The driver electronics of an exhibit robot sit in a hexagonal housing. Its lid also serves as the connector panel.

Datum: centre of the housing's rear rim, seen from behind.
- Rim: hexagon 118 mm across flats, corners rounded to 10 mm, two corners level with the centre. M3 threads at the six corners, on a radius of 59 mm.
- Three M12 panel sockets with M16 thread, 20 mm flange outside and 19 mm nut inside. Their angled plugs need finger room.
- An M8 cable gland, 11 mm across flats, exactly 32.5 mm above the centre: its fibre lead arrives straight and must not be bent.
- A ribbon leaves through a notch in the rim and is pressed against the lid's flat inside.
- The board's heat must escape.
- Opened for service. Indoors, 5 a year.

Everything here is an outline with holes, so the lid is a flat PETG filament print with its outer face up. Countersinks and chamfered edge then print without support, and the inside is flat for the ribbon.

It follows the rim at 118 mm across flats and is 3 mm thick. That takes an M3 countersunk head, about 1.9 mm high and sunk 0.2, with some 1.1 mm of straight hole beneath it.

The gland's 8.4 mm hole is fixed at 32.5 mm up. The sockets go in a row 10 mm above the centre, 27 mm apart, in 16.4 mm holes. This leaves 7 mm between flanges and 5 mm between the corners of the nuts, and keeps the flanges clear of the gland.

The lower part is left for air: seven slots of 3 x 20 mm at a pitch of 8 mm, about 400 mm² in all. Slots this narrow keep fingers out.

CAD program (build123d, mm):

```python
"""Drum lid."""

from build123d import *

PRINT_GAP = 0.2
EDGE = 1
CELL = 25
CONDUIT_Z = 45
DRUM_AF = 118
DRUM_R = 10
LID_T = 3
VENTS, VENT_PITCH, VENT_W, VENT_L, VENT_UP = 7, 8, 3, 20, -30
LID_SCREW_R = 59
GLAND_THREAD = 8
PORTS = {  # M12 sockets in the lid, of which none takes another's plug
    "Supply": (-27, "A, 4 pins", "250 V, 4 A"), "Stop": (0, "A, 8 pins", "30 V, 2 A"), "Command": (27, "A, 12 pins", "30 V, 1.5 A")}
PORT_UP = 10
PORT_HOLE = 16.4
SUNK_HEADS = {3: (6.72, 1.86, 2), 4: (8.96, 2.48, 2.5), 6: (13.44, 3.72, 4)}  # ISO 10642
CLEAR = {1.6: 1.8, 3: 3.4, 4: 4.5, 5: 5.5, 6: 6.6}
SINK = 0.2  # countersunk heads lie this far under the face


def sunk_hole(d, depth, sink=SINK):
    """Clearance hole down from z = 0, countersunk for ISO 10642."""
    rim = SUNK_HEADS[d][0] / 2 + sink
    with BuildPart(mode=Mode.PRIVATE) as tool:
        with BuildSketch(Plane.XZ):
            Polygon((0, 0), (0, -depth), (CLEAR[d] / 2, -depth), (CLEAR[d] / 2, CLEAR[d] / 2 - rim), (rim, 0), align=None)
        revolve(axis=Axis.Z)
    return tool.part


def drum_outline(inset):
    with BuildSketch(mode=Mode.PRIVATE) as outline:
        RegularPolygon(DRUM_AF / 2 - inset, 6, major_radius=False)
        fillet(outline.vertices(), max(DRUM_R - inset, 2))
    return outline.sketch


with BuildPart() as lid:
    extrude(drum_outline(0), amount=LID_T)
    chamfer(lid.faces().sort_by(Axis.Z)[-1].edges(), EDGE)
    with Locations((0, 0, LID_T)), PolarLocations(LID_SCREW_R, 6):
        add(sunk_hole(3, LID_T), mode=Mode.SUBTRACT)
    with Locations(*[(x, PORT_UP) for x, *_ in PORTS.values()]):
        Hole(PORT_HOLE / 2)
    with Locations((0, CONDUIT_Z - CELL / 2)):
        Hole(GLAND_THREAD / 2 + PRINT_GAP)
    with BuildSketch(), Locations((0, VENT_UP)), GridLocations(VENT_PITCH, 0, VENTS, 1):
        SlotOverall(VENT_L, VENT_W, rotation=90)
    extrude(amount=LID_T, mode=Mode.SUBTRACT)

result = lid.part
```
